A carton roller hangs between two conveyor rails on this axle, which must not turn and must slide 12 mm lengthwise for fitting. All distances are from the roller's middle. The rails' inner faces are at 180 mm, and the roller can shift 0.5 mm either way. Rails are up to 3 mm thick, with hexagonal holes 11.3 to 11.8 mm across flats.

The roller's end faces are at 179.5 mm. Its hexagonal sleeves, 11.4 mm across flats, load the axle with 75 N each at 165.5 mm. Two DIN 6799 clips of size 9, 1.1 mm thick, have their outward faces at 131 mm on the fixed side and 143 mm on the sprung side.

The fixed end must always reach through its rail. The sprung end must go flush with the roller's face, then find its hole from 0.5 mm aside. Use is indoors; 100,000 a year, cheap.

Drawn hexagon bar needs no work on its flats. I take 7/16 in, 11.11 mm, in mild steel: it passes the smallest hole and slides in the sleeves with 0.29 mm of play.

The fixed tip is at 185 mm. With the roller shifted away it still enters the rail by 4.5 mm, enough for 3 mm after its 1 mm chamfer. The sprung tip is at 191 mm, so a 12 mm stroke takes it 0.5 mm below flush. Its larger chamfer, 1.5 mm at the corners, leaves a point 9.8 mm across, which finds even an 11.3 mm hole from 0.7 mm aside.

The bar is sawn to 377 mm, and each end is faced, to 376 mm overall, chamfered and grooved on a lathe. The clip grooves are 9 mm in diameter and 1.15 mm wide. They are the weakest sections: 75 N × 16 mm / 71.6 mm³ = 17 MPa, far below yield. Blackening and oil are enough indoors.

CAD program (FreeCAD, mm):

```python
"""Axle."""

import math

import FreeCAD as App
import Part
from FreeCAD import Vector

TUBE_L = 340
RIM_W = 5
CONE_H = 4.5
SLEEVE_L = 11
NOSE_Z = RIM_W + CONE_H
AXLE_AF = 11.112  # the 11 hexagon as 7/16 in drawn bar
NEAR_OUT, NEAR_CHAMFER = 5.5, 1  # the fixed tip, for rails to 3 thick: the far stop keeps it from being pushed in
FAR_OUT, FAR_CHAMFER = 11.5, 1.5  # the hex roller's sprung tip, which finds its hole by itself
STROKE = FAR_OUT + 0.5  # the sprung tip goes just under flush
GROOVE_D, GROOVE_W = 9, 1.15
RING_T = 1.1
SPRING_FITTED = 25
COLLAR_WEB = 2.5
WEB_AT = SLEEVE_L + 0.5
FLOOR_AT = WEB_AT + COLLAR_WEB
BRIM_AT = FLOOR_AT + SPRING_FITTED - STROKE
NEAR_TIP, FAR_TIP = (TUBE_L / 2 + NOSE_Z + out for out in (NEAR_OUT, FAR_OUT))
AXLE_L = NEAR_TIP + FAR_TIP
SPRING_SEAT = TUBE_L / 2 - FLOOR_AT
NEAR_RING, FAR_RING = SPRING_SEAT - SPRING_FITTED, TUBE_L / 2 - BRIM_AT  # their outer faces
AXLE_ENDS = [(-1, NEAR_TIP, NEAR_CHAMFER, NEAR_RING - RING_T),  # way, tip, chamfer, the groove's inner flank
             (1, FAR_TIP, FAR_CHAMFER, FAR_RING - RING_T)]

radius = AXLE_AF / 2 / math.cos(math.pi / 6)  # to the hexagon's corners
corners = [Vector(radius * math.cos(i * math.pi / 3), radius * math.sin(i * math.pi / 3), -NEAR_TIP)
           for i in range(6)]
bar = Part.Face(Part.makePolygon(corners + corners[:1]))
axle = bar.extrude(Vector(0, 0, AXLE_L))

for way, tip, edge, groove in AXLE_ENDS:  # turned: chamfer and ring groove
    out = Vector(0, 0, way)
    base = out * (tip - 2 * edge)
    chamfer = Part.makeCylinder(radius + 2 * edge, 2 * edge, base, out).cut(
        Part.makeCone(radius + edge, radius - edge, 2 * edge, base, out))
    base = out * groove
    ring = Part.makeCylinder(GROOVE_D / 2 + radius, GROOVE_W, base, out).cut(
        Part.makeCylinder(GROOVE_D / 2, GROOVE_W, base, out))
    axle = axle.cut(chamfer).cut(ring)

result = axle
Part.show(result)
```
